This part is the fixed core of a small outrunner motor. It holds the stator and both bearings, and bolts the motor to a 2.5 mm plate. Heights are taken from the mounting face, on the motor's axis.

- Plate: four M2 × 4 screws come up through it on a 9 mm circle, so 1.5 mm of each is left above the mounting face.
- Bearings: two, 1.5 × 4 × 2 mm, with their outer faces at 0 and 8.1 mm.
- Stator: bore 5.05 mm, lower face at 4 mm, 3.15 mm high, bonded on.
- Motor leads pass outward at 1.7 mm, midway between two screws.
- The rotor's ring, 14 mm across, turns above 3.6 mm.

The rotor pulls up with 2 N, turns at up to 58,000 rpm and reacts with 9.8 mN m. Crashes push it down hard. Dry, dusty air. We build 8,000 a year, four to an aircraft.

Everything here is round about one axis except the screw lobes, so I turn it from 7075-T6 bar and mill the lobes afterwards.

The tube is 5 mm outside, which leaves 0.05 mm on the diameter for the stator's adhesive. A 5.8 mm shoulder sets the stator at 4 mm. The bearing seats are 3.99 mm, a light press, since a tighter seat would take up the bearings' play. The upper one leaves a 0.5 mm wall. Between them stays a land with a 3.2 mm bore. An upward pull presses the lower bearing against it and a crash presses the upper one, so neither relies on its press fit. The land also means that each seat is bored from its own end.

The flange is 1.5 mm thick, as much as the screws can use, and is drawn in between its lobes, where the leads pass. That much M2 thread in 7075 strips at about 2 kN. Lead-in chamfers of 0.15 mm guide the bearings and the stator.

The model, in CadQuery:

```python
"""Motor base. Lobed flange and bearing tube; the stator sits on the tube's shoulder."""

import cadquery as cq

M2 = 2
MOTOR_PCD = 9  # 4 x M2 on 9 mm, the mounting of 11xx motors
BASE_T, BASE_D, BASE_LOBE_D, BASE_VALLEY_R = 1.5, 6.8, 3.3, 1.2  # 1.5 of M2 thread in 7075 strips at 2 kN, four times the preload
TUBE_D, TUBE_TOP, SHOULDER_D, LAND_D = 5, 8.1, 5.8, 3.2
BEARING_D, BEARING_W = 4, 2  # 681X, 1.5 x 4 x 2
SEAT_D = BEARING_D - 0.01  # a tighter seat would take up the bearing's play
STATOR_Z = 4
LEAD_IN = 0.15

flange = (
    cq.Workplane("XY")
    .circle(BASE_D / 2)
    .extrude(BASE_T)
    .polarArray(MOTOR_PCD / 2, 45, 360, 4)
    .circle(BASE_LOBE_D / 2)
    .extrude(BASE_T)
    .edges("|Z")
    .fillet(BASE_VALLEY_R)
)

shoulder = cq.Workplane("XY").circle(SHOULDER_D / 2).extrude(STATOR_Z)
tube = cq.Workplane("XY").circle(TUBE_D / 2).extrude(TUBE_TOP)
land = cq.Workplane("XY").circle(LAND_D / 2).extrude(TUBE_TOP)
seat = cq.Workplane("XY").circle(SEAT_D / 2).extrude(BEARING_W)

base = (
    flange.union(shoulder)
    .union(tube)
    .cut(land)
    .cut(seat)
    .cut(seat.translate((0, 0, TUBE_TOP - BEARING_W)))
)
base = base.faces(">Z").edges().chamfer(LEAD_IN)
base = (
    base.faces("<Z")
    .edges("%CIRCLE")
    .filter(lambda e: abs(e.radius() - SEAT_D / 2) < 0.01)
    .chamfer(LEAD_IN)
)

screws = (
    cq.Workplane("XY")
    .polarArray(MOTOR_PCD / 2, 45, 360, 4)
    .circle(M2 / 2)
    .extrude(BASE_T)
)

result = base.cut(screws)
```
